- Drives a thruster's propeller straight from the motor: 1.6 N m, 2.4 at peak, 3,000 rpm, 113 N of thrust either way.
- Datum: the rear bearing's rear face, x = 0, forward positive.
- Rear bearing: bore 10, 6 wide, from x = 0; it holds the shaft endways. Inner ring 13.8 mm across. Behind it is a 17 mm round room.
- Rotor: bore 10, x = 19 to 71, bonded.
- Front bearing: bore 8, 7 wide, from x = 78.
- Two lip seals for a 10 mm shaft, x = -34 to -24, pushed on from the rear.
- Thrust washer: x = -41 to -36, bore 8, opening at 20° to the axis to 9.98 mm at its front.
- Propeller hub: bore 8, x = -72 to -41, driven by a 3 mm cross pin at x = -43.5.
- Behind it, an M6 nut tightened to 3 N m, and a spinner on the same thread, to x = -89.
- Salt water up to the seals. 300 a year.

Salt water settles the material: 316, turned from both ends and then ground between centres where bearings, seals, rotor and hub sit.

Diameters step so that each piece passes freely to its own seat. The seal track is 9.98 mm and the hub's seat 7.98 mm, so the seals' lips pass the pin's hole untouched and ride up a 20° cone. The same cone is the thrust washer's shoulder.

A 12 mm collar in front of the rear bearing takes thrust astern and locates the rotor. Ahead, a circlip in a 9.6 mm groove takes it: 113 N on 5.8 mm² is 19 MPa. At the pin's hole, 2.4 N m gives about 35 MPa in torsion.

The tightest place is the thread's 4.4 mm undercut. The nut's 3 N m makes about 2,500 N, or 164 MPa before torsion. About half the torque also twists the undercut, at 90 MPa in shear, which makes 226 MPa together. Annealed 316 yields at about 205 MPa, so the shaft is made from cold-drawn 316 bar with a yield strength of at least 350 MPa. That is 1.5 times the stress, and that torque is still a limit. The track isn't hardened, and silt will wear it.

The model, in CadQuery:

```python
"""Shaft.

x = 0 is its rear end, so the brief's datum, the rear bearing's rear face, lies at x = 89.
HUB_FRONT and the constants that end in _X count from a point 40 mm behind that face.
Material: cold-drawn 316 bar, yield strength at least 350 MPa; the nut's torque would stretch annealed bar at the thread's undercut.
"""

import math
import cadquery as cq

EDGE = 0.4  # broken edges
LEAD_L, LEAD_H = 1, 0.4  # lead-in at the rear of the hub's seat
PITCH = {3: 0.5, 4: 0.7, 5: 0.8, 6: 1}
FRONT_BEARING_W, REAR_BEARING_W = 7, 6  # 608 and 6900
TAIL_X = 1
TAIL_L = 33
TAIL_SPIGOT = 6
CAP_X = TAIL_X + TAIL_L
CAP_L = 11
CAP_CHAMFER = 0.7
STACK_L = 52
ROTOR_BORE = 10
BOND = 0.05  # glue line, on the diameter
TUBE_X = CAP_X + CAP_L
TUBE_L = 87
STATOR_SEAT = 66
STATOR_X = TUBE_X + STATOR_SEAT - STACK_L
BULKHEAD_SPIGOT = 14
BULKHEAD_X = TUBE_X + TUBE_L - BULKHEAD_SPIGOT
HUB_FRONT = -1
HUB_L = 31
HUB_X = HUB_FRONT - HUB_L
THRUST_T = 5
PIN_D = 3
PIN_AT = 2.5  # behind the hub's front face, in a slot whose floor it clears: the pin carries torque only
PIN_X = HUB_FRONT - PIN_AT
NUT_M = 6
SHAFT_THREAD_L = 17
SHAFT_RELIEF = 2
SHAFT_X = HUB_X - SHAFT_THREAD_L
HUB_SEAT_D, TRACK_D, COLLAR_D = 7.98, 9.98, 12  # the seals' lips pass the pin's hole untouched
CONE_ANGLE = 20  # from the hub's seat up to the track: it leads the lips on, and is the thrust washer's shoulder
FRONT_JOURNAL_D, REAR_JOURNAL_D = 8.009, 10.009  # m5
CLIP_GROOVE_D = 9.6
CLIP_GROOVE_W = 1.1
REAR_BEARING_X = CAP_X + TAIL_SPIGOT
SHAFT_L = BULKHEAD_X + FRONT_BEARING_W - SHAFT_X


def relief_d(thread, pitch):
    """DIN 76 undercut behind an outside thread."""
    return thread - 1.6 * pitch


REAR_JOURNAL = REAR_BEARING_X - SHAFT_X
ROTOR_SEAT = STATOR_X - SHAFT_X
FRONT_JOURNAL = BULKHEAD_X - SHAFT_X
CLIP_GROOVE_AT = REAR_JOURNAL - CLIP_GROOVE_W
COLLAR_AT = REAR_JOURNAL + REAR_BEARING_W
TRACK_AT = HUB_FRONT + THRUST_T - SHAFT_X
ROTOR_SEAT_D = ROTOR_BORE - BOND


def cone_length(d):
    """How far behind the seal track the shaft's cone has the diameter d."""
    return (TRACK_D - d) / 2 / math.tan(math.radians(CONE_ANGLE))


def shaft_outside():
    """From the rear: M6 thread, undercut, hub seat, cone, seal track, circlip groove, journal, collar, rotor seat, journal."""
    thread, relief, hub, track = NUT_M / 2, relief_d(NUT_M, PITCH[NUT_M]) / 2, HUB_SEAT_D / 2, TRACK_D / 2
    rear, collar, seat, front, shoulder = REAR_JOURNAL_D / 2, COLLAR_D / 2, ROTOR_SEAT_D / 2, FRONT_JOURNAL_D / 2, SHAFT_THREAD_L + SHAFT_RELIEF
    return [(0, thread - CAP_CHAMFER), (CAP_CHAMFER, thread), (SHAFT_THREAD_L, thread), (SHAFT_THREAD_L, relief), (shoulder, relief), (shoulder, hub - LEAD_H), (shoulder + LEAD_L, hub),
            (TRACK_AT - cone_length(HUB_SEAT_D), hub), (TRACK_AT, track), (CLIP_GROOVE_AT, track), (CLIP_GROOVE_AT, CLIP_GROOVE_D / 2), (REAR_JOURNAL, CLIP_GROOVE_D / 2),
            (REAR_JOURNAL, rear), (COLLAR_AT, rear), (COLLAR_AT, collar), (ROTOR_SEAT, collar), (ROTOR_SEAT, seat), (FRONT_JOURNAL - EDGE, seat), (FRONT_JOURNAL, seat - EDGE),
            (FRONT_JOURNAL, front), (SHAFT_L - EDGE, front), (SHAFT_L, front - EDGE)]


pin_hole = cq.Workplane("XY").center(PIN_X - SHAFT_X, 0).circle(PIN_D / 2).extrude(COLLAR_D / 2, both=True)

result = (
    cq.Workplane("XY")
    .polyline([(0, 0), *shaft_outside(), (SHAFT_L, 0)])
    .close()
    .revolve(360, (0, 0, 0), (1, 0, 0))
    .cut(pin_hole)
)
```
